At each end of a robot track's cable chain, a two-part plastic block grips the cables so that they cannot pull on their connections. This piece lies on top of that block and takes the heads of its screws. The block's top is flat, 20 x 122 mm. Two M6 screws with 10 mm heads pass through it on its long centre line, 53 mm either side of the middle, and pull with about 1 kN each. One of the two blocks travels with the carriage, in dusty indoor air. The yearly need is 120.

Under a bare 10 mm head, 1 kN on the ring round its hole presses plastic with about 23 MPa, enough for it to creep and the screw to loosen. A steel plate spreads this. At 3 mm thick it widens the pressed circle to about 16 mm and brings the pressure down to about 6 MPa.

It is laser-cut from S235 sheet to the block's own outline, 20 x 122 mm, with R3 corners, so no edge stands out to catch a cable. The block supports it all along, so it hardly bends.

The two holes are 6.6 mm, with 4.7 mm of metal left at the ends. Tumbling takes off the burrs beside the cables, and zinc plating keeps rust away. The plate is the same on both sides and cannot be fitted wrongly.

The part in OpenSCAD (millimetres):

```openscad
// Clamp plate.

$fn = 96;

THIN = 3;
CLAMP_L = 122;
CLAMP_T = 20;
CLAMP_SCREW_PITCH = 106;
CLEARANCE = 6.6;  // M6 screw
eps = 0.01;

module rounded_rectangle(width, length, r) {
    offset(r = r)
        square([width - 2 * r, length - 2 * r], center = true);
}

difference() {
    linear_extrude(height = THIN)
        rounded_rectangle(CLAMP_T, CLAMP_L, THIN);

    for (y = [-CLAMP_SCREW_PITCH / 2, CLAMP_SCREW_PITCH / 2])
        translate([0, y, -eps])
            cylinder(d = CLEARANCE, h = THIN + 2 * eps);
}
```
